At the entry of a pipe mill, two idle rollers on upright pins hold flat painted strip, 0.5 mm thick, by its slit edges, so that it enters the first rolls in line and level. From the top of the roller's support the strip's underside is 4.5 mm up, and its edge runs 20 mm from the pin's axis; the pin is 12 mm thick with 60 mm between support and head, and carries two bushes of 18 mm outside diameter with flanges of 24 × 3 mm, one on the support and one under the head. Expect about 200 N sideways, as an estimate, over 2,000 hours a year indoors, and plan for 40 rollers a year.

A slit edge runs in the same track all year and would cut into soft steel, so the roller is turned from 100Cr6 and hardened.

The groove's throat has a radius of 19.95 mm, which leaves the edge 0.05 mm of play. The rims stand 4 mm further out, above and below the strip. The upper flank slopes back over 3.6 mm of height, so strip that comes in high is led down to the throat. The lower flank is steep and holds the strip's level.

The strip runs only 1.5 mm above the lower bush's flange, too little for a sound rim. The roller therefore reaches 2 mm down round that flange, in a recess of 26 mm diameter. This makes the lower rim 1.5 mm thick at its edge and still leaves 1 mm to the support.

Between the flanges the roller is 53.8 mm high, with 0.2 mm of end play. Its bore is 17.98 mm, so the bushes press in.

The part in build123d (millimetres):

```python
"""Guide roller. Its origin is on the pin's axis, level with the top of the lower bush's flange, 3 above the support; z points up to the pin's head."""

from build123d import *

PIPE_D = 45
PIPE_Z = 260
PIPE_R = PIPE_D / 2
PASS_LINE = PIPE_Z - PIPE_R
STRIP_T = 0.5
ROLL_PLAY = 0.05
N7 = 0.02
PEDESTAL_H = 215
SLIDER_T = 18
SIDE_THROAT, SIDE_PIN_L, SIDE_BUSH, SKIRT_D = 20, 60, (12, 18, 20, 24, 3), 26
SIDE_PIN_Z = PEDESTAL_H + SLIDER_T
SIDE_ROLL_Z, SIDE_ROLL_H = SIDE_PIN_Z + SIDE_BUSH[4], SIDE_PIN_L - 2 * SIDE_BUSH[4] - 0.2
X, Y, Z = Vector(1, 0, 0), Vector(0, 1, 0), Vector(0, 0, 1)
CUT = Mode.SUBTRACT
BASE = (Align.CENTER, Align.CENTER, Align.MIN)


def boss(starts, way, d, length, mode=Mode.ADD):
    with Locations(*[Plane(p, z_dir=way) for p in starts]):
        Cylinder(d / 2, length, align=BASE, mode=mode)


def drill(starts, way, d, depth, counterbore=None, pointed=False):
    boss(starts, way, d, depth, CUT)
    if counterbore:
        boss(starts, way, *counterbore, CUT)
    if pointed:  # a drill point of 140 degrees
        with Locations(*[Plane(Vector(p) + way * depth, z_dir=way) for p in starts]):
            Cone(d / 2, 0, 0.18 * d, align=BASE, mode=CUT)


def lead_in(starts, way, d, size):
    """Chamfers the mouths of bores."""
    with Locations(*[Plane(p, z_dir=way) for p in starts]):
        Cone(d / 2 + size, d / 2 - size, 2 * size, align=BASE, mode=CUT)


def sketch_of(points, plane):
    """A closed outline. (u, v) is a corner, (u, v, r) a rounded one, (u, v, "arc") a point on an arc between its neighbours."""
    with BuildSketch(plane) as sketch:
        with BuildLine():
            for k, p in enumerate(points):
                q, after = points[(k + 1) % len(points)], points[(k + 2) % len(points)]
                if q[-1] == "arc":
                    ThreePointArc(p[:2], q[:2], after[:2])
                elif p[-1] != "arc":
                    Line(p[:2], q[:2])
        make_face()
        for p in points:
            if len(p) == 3 and p[2] != "arc":
                fillet(sketch.vertices().sort_by_distance(p[:2])[0], p[2])
    return sketch.sketch


def turned(points, way=Z, mode=Mode.ADD):
    """Revolves an outline of (place along the axis, radius) about that axis."""
    plane = Plane.XY if way == X else Plane.YZ if way == Y else Plane.ZX
    revolve(sketch_of(points, plane), Axis((0, 0, 0), way), mode=mode)


def through_bore(d, span, way=Z, lead=0.5):
    """A bore on the axis with a lead-in at both mouths."""
    drill([way * span[0]], way, d, span[1] - span[0])
    lead_in([way * span[0]], way, d, lead)
    lead_in([way * span[1]], -way, d, lead)


z, rim, throat = PASS_LINE + STRIP_T / 2 - SIDE_ROLL_Z, SIDE_THROAT + 4, SIDE_THROAT - ROLL_PLAY
groove = [(z - 2.25, rim, 0.5), (z - 1.4, throat, 1.2), (z + 1.4, throat, 1.2), (z + 5, rim, 1)]
with BuildPart() as roller:
    turned([(0, 0), (0, SKIRT_D / 2, 0.6), (-2, SKIRT_D / 2), (-2, rim, 0.5), *groove, (SIDE_ROLL_H, rim, 1), (SIDE_ROLL_H, 0)])
    through_bore(SIDE_BUSH[1] - N7, (0, SIDE_ROLL_H))

result = roller.part
```
